A flat steel link, 2 mm thick, has a slot 4.4 mm wide and 16.9 mm long at one end. Your part guides that slot on a block's flat face, our datum, letting the link slide and turn but not lift off.

It sits on a shoulder screw: shoulder 4 mm across and 6 high above the face, head 7 mm across. The link slides up to 1.5 mm each way and swings 20 degrees each way with the part. Its height play must be 0.8 mm, and sideways it should have little.

There is no lubrication, and wear dust is unwelcome in an optical laboratory. A knock on the machine can lift the link against one end of the part with about 60 N. The quantity is 120 a year.

Sliding dry on steel points to acetal. The part is a small shoe that turns on the shoulder through a 4.03 mm bore, and two round lugs below it run in the slot. Two lugs, 9.2 mm apart, keep the shoe in line with the link. A single round guide would let it turn across the slot.

The lugs are 4.1 mm across, which leaves 0.15 mm a side. Together they span 13.3 mm of the 16.9 mm slot, so the link can slide 1.8 mm each way.

The bore is closer than the lugs, to keep steel off steel. The slot has 0.2 mm a side round the screw's shoulder. With a 4.1 mm bore, the lugs' 0.15 mm and the bore's 0.05 mm would use up all of it, so the link would rub on the shoulder too and shed dust. At 4.03 mm the bore has only 0.015 mm a side, which holds the link 0.035 mm off the shoulder.

The body is 3.2 mm thick. Under the screw's head its lower face then stands 2.8 mm above the block, which gives the link its 0.8 mm. The lugs end 0.2 mm above the block. At 14 × 8 mm the body laps both edges of the slot. 60 N at its end acts 3.5 mm beyond the screw's head. Even if the 3.97 mm of width left beside the bore took all of that, it would see 60 × 3.5 / (3.97 × 3.2² / 6) = 31 MPa, about half of acetal's strength.

Lugs, bore and outline are milled from below. The back is faced last, as that thickness sets the play.

CAD program (FreeCAD, mm):

```python
"""Tie shoe. Turns on the shoulder screw, under its head, and so keeps the link on the block; its two lugs run in the link's slot.
Origin on the body's lower face, 2.8 above the block's face; z points away from the block."""

import FreeCAD as App
import Part
from FreeCAD import Vector

TIE_T = 2
GUIDE_PLAY = 0.8
GUIDE_L = 6
# The bore is smaller than the lugs, which so keep the link off the screw's shoulder
SHOE_L, SHOE_W, SHOE_BORE, SHOE_LUG_D, SHOE_LUG_X, SHOE_END_PLAY = 14, 8, 4.03, 4.1, 4.6, 0.2
SHOE_SEAT = TIE_T + GUIDE_PLAY
SHOE_T, SHOE_LUG_H = GUIDE_L - SHOE_SEAT, SHOE_SEAT - SHOE_END_PLAY
SIDES = (-1, 1)

r = SHOE_W / 2
x = SHOE_L / 2 - r
outline = Part.Wire([
    Part.LineSegment(Vector(-x, -r, 0), Vector(x, -r, 0)).toShape(),
    Part.Arc(Vector(x, -r, 0), Vector(x + r, 0, 0), Vector(x, r, 0)).toShape(),
    Part.LineSegment(Vector(x, r, 0), Vector(-x, r, 0)).toShape(),
    Part.Arc(Vector(-x, r, 0), Vector(-x - r, 0, 0), Vector(-x, -r, 0)).toShape(),
])
body = Part.Face(outline).extrude(Vector(0, 0, SHOE_T))
lugs = [Part.makeCylinder(SHOE_LUG_D / 2, SHOE_LUG_H, Vector(s * SHOE_LUG_X, 0, -SHOE_LUG_H)) for s in SIDES]
bore = Part.makeCylinder(SHOE_BORE / 2, SHOE_T + 2, Vector(0, 0, -1))
shoe = body.multiFuse(lugs).cut(bore).removeSplitter()

result = shoe
Part.show(result)
```
